- Joins one removable rotor arm to the hub of a cargo octocopter. 48 a year.
- Datum: centre of the face that the arm bears on; x outward, z up.
- Hub: two 3 mm plates with inner faces at z = ±60. Each has four 8.2 mm holes at x = −18 and −58, y = ±49. The lower plate is notched for a part up to 62 mm wide, back to x = −30. An M4 screw of the hub's cover comes down through the upper plate at x = −14, y = 0.
- Under the lower plate a saddle hangs on the same four screws, one of four that carry the landing gear and the battery bay with its 130 kg of packs. Below the notch its top lies at z = −83.
- Arm: two knuckles, 40 mm wide and rounded to 11.5 mm radius, slide in along x. Removable 12 mm pins cross them at (20.6, 65.2) and (27.5, −66.7) in x, z. Between the knuckles the arm's neck bears on the front face, out to z = ±50.
- An electrical socket with a 53.8 mm body enters 26 mm at the centre. Its two M4 screws are at y = ±33.
- An 8 mm hub rib enters from behind with two tongues, 12 mm deep, between z = 44 and 56 above and below.
- Load: 1,210 N upward, 1,787 mm out along the arm.
- Outdoors, −30 to +45 °C; the arm comes off for every road trip.

The arm's moment presses the top of its neck on the front face, at about z = 47, before the upper pin has used up its play, and pulls at the lower pin, 114 mm below: 1,210 × 1,763 / 114 = 18.7 kN each. I mill the fitting from 7075, since forks, plate seats and socket face must keep their places in one piece.

Each fork is 62 mm wide with a 40.6 mm slot. That gives the knuckle 0.3 mm a side and leaves two 10.7 mm ears. Bearing pressure at the lower pin is 18,700 / (12 × 21.4) = 73 MPa. The pin holes are 12.1 mm, so pins go in by hand.

Behind the forks, solid corner blocks take M8 threads, 16 mm deep, above and below. Four screws share each force, about 4.7 kN apiece. A raised saddle stiffens the face above the neck and spreads its thrust toward these blocks.

The rest is pocketed from behind to an 8 mm front wall and 4 mm outer walls. The pocket also receives the rib's tongues. The lower fork runs back as a keel through the plate's notch.

The model, in CadQuery:

```python
"""Root fitting."""

import math
import cadquery as cq

SIDES = (1, -1)
PITCH = {3: 0.5, 4: 0.7, 5: 0.8, 6: 1, 8: 1.25, 10: 1.5, 12: 1.75}
TAP_DRILL = {3: 2.5, 4: 3.3, 5: 4.2, 6: 5, 8: 6.8, 10: 8.5, 12: 10.2}
THREAD_DEEP = {4: 9, 5: 11, 8: 16}
DIHEDRAL = 3
HUB_ROOM = 120
FITTING_W, FITTING_DEEP, FITTING_WALL, FITTING_FRONT = 124, 68, 4, 8
COVER_SCREW_IN = 14
RAIL_W = 40
LOCK_HOLE = 12.1
EAR_R = 12
FORK_PLAY = 0.3
UPPER_PIN, LOWER_PIN = (24, 64), (24, -68)  # (x, z)
EAR_ROOT = 52
FORK_W = 62
SADDLE_W = 90
SADDLE_FOOT = 36
KEEL_L = 30
FITTING_SCREWS = [(x, y * 49) for x in (-58, -18) for y in SIDES]
CABLE_BORE = 54
ROOT_SOCKET_SCREWS = [(0, s * 33) for s in SIDES]
LEAD_IN = 0.5


def tilted(pin):
    """A pin's (x, z), turned up by the dihedral."""
    x, z = pin
    c, s = math.cos(math.radians(DIHEDRAL)), math.sin(math.radians(DIHEDRAL))
    return x * c - z * s, x * s + z * c


def tapped(work, spots, thread, depth):
    """Blind threads; the drill goes three pitches further."""
    return work.pushPoints(spots).cboreHole(TAP_DRILL[thread], thread, depth, depth + 3 * PITCH[thread])


(upper_x, upper_z), (lower_x, lower_z) = pins = [tilted(UPPER_PIN), tilted(LOWER_PIN)]
half, slot, top, bottom = HUB_ROOM / 2, RAIL_W / 2 + FORK_PLAY, upper_z + EAR_R, lower_z - EAR_R

fitting = cq.Workplane("XY").box(FITTING_DEEP, FITTING_W, HUB_ROOM).translate((-FITTING_DEEP / 2, 0, 0))

# leads the thrust of the arm's neck into the corner blocks
saddle_half = [(24, EAR_ROOT), (38, SADDLE_FOOT), (SADDLE_W / 2, SADDLE_FOOT), (SADDLE_W / 2, top)]
saddle = (
    cq.Workplane("YZ")
    .polyline(saddle_half + [(-y, z) for y, z in saddle_half[::-1]])
    .close()
    .extrude(upper_x - EAR_R)
    .edges("|X").filter(lambda e: abs(e.Center().z - EAR_ROOT) < 1).fillet(7)
    .edges("|X and >Z").fillet(8)
    .edges("|X and <Z").fillet(2)
)

upper_ear = (
    cq.Workplane("XY")
    .box(upper_x + EAR_R, FORK_W, top - EAR_ROOT, centered=(False, True, False))
    .edges("|Y and >X").fillet(EAR_R)
    .translate((0, 0, EAR_ROOT))
)
lower_ear = (
    cq.Workplane("XY")
    .box(KEEL_L + lower_x + EAR_R, FORK_W, -EAR_ROOT - bottom, centered=(False, True, False))
    .edges("|Y and >X").fillet(EAR_R)
    .translate((-KEEL_L, 0, bottom))
)
fitting = fitting.union(saddle).union(upper_ear).union(lower_ear)

upper_slot = (
    cq.Workplane("XY", origin=(upper_x - EAR_R, 0, 0))
    .box(80, 2 * slot, 100, centered=(False, True, False))
)
lower_slot = (
    cq.Workplane("XY", origin=(lower_x - EAR_R - 1, 0, -160))
    .box(80, 2 * slot, 160, centered=(False, True, False))
)
fitting = fitting.cut(upper_slot).cut(lower_slot)

wide, high = FITTING_W / 2 - FITTING_WALL, half - FITTING_WALL
pocket_deep = FITTING_DEEP - FITTING_FRONT
pocket = (
    cq.Workplane("YZ", origin=(-FITTING_DEEP, 0, 0))
    .rect(2 * 40, 2 * high)
    .extrude(pocket_deep)
    .union(cq.Workplane("YZ", origin=(-FITTING_DEEP, 0, 0)).rect(2 * wide, 2 * 37).extrude(pocket_deep))
    .edges("|X").filter(lambda e: abs(e.Center().y) < 41 and abs(e.Center().z) < 38).fillet(6)
    .edges("|X and (<Y or >Y or <Z or >Z)").fillet(9)
)
fitting = fitting.cut(pocket)

# cable bore and socket screws
fitting = (
    fitting.copyWorkplane(cq.Workplane("YZ"))
    .cskHole(CABLE_BORE, CABLE_BORE + 2 * LEAD_IN, 90, FITTING_FRONT)
    .copyWorkplane(cq.Workplane("YZ"))
    .pushPoints([(y, 0) for _, y in ROOT_SOCKET_SCREWS])
    .hole(4, FITTING_FRONT)
)

# pin holes, from both sides of the forks
fitting = (
    fitting.copyWorkplane(cq.Workplane("XZ", origin=(0, -FORK_W / 2, 0)))
    .pushPoints(pins)
    .cskHole(LOCK_HOLE, LOCK_HOLE + 2 * LEAD_IN, 90, FORK_W / 2)
    .copyWorkplane(cq.Workplane("ZX", origin=(0, FORK_W / 2, 0)))
    .pushPoints([(z, x) for x, z in pins])
    .cskHole(LOCK_HOLE, LOCK_HOLE + 2 * LEAD_IN, 90, FORK_W / 2)
)

# cover screw
fitting = (
    fitting.copyWorkplane(cq.Workplane("XY", origin=(0, 0, half)))
    .pushPoints([(-COVER_SCREW_IN, 0)])
    .hole(4, FITTING_WALL)
)

# threads in the top and the bottom
fitting = tapped(
    fitting.copyWorkplane(cq.Workplane("XY", origin=(0, 0, half))),
    FITTING_SCREWS, 8, THREAD_DEEP[8],
)
fitting = tapped(
    fitting.copyWorkplane(cq.Workplane("YX", origin=(0, 0, -half))),
    [(y, x) for x, y in FITTING_SCREWS], 8, THREAD_DEEP[8],
)

result = fitting
```
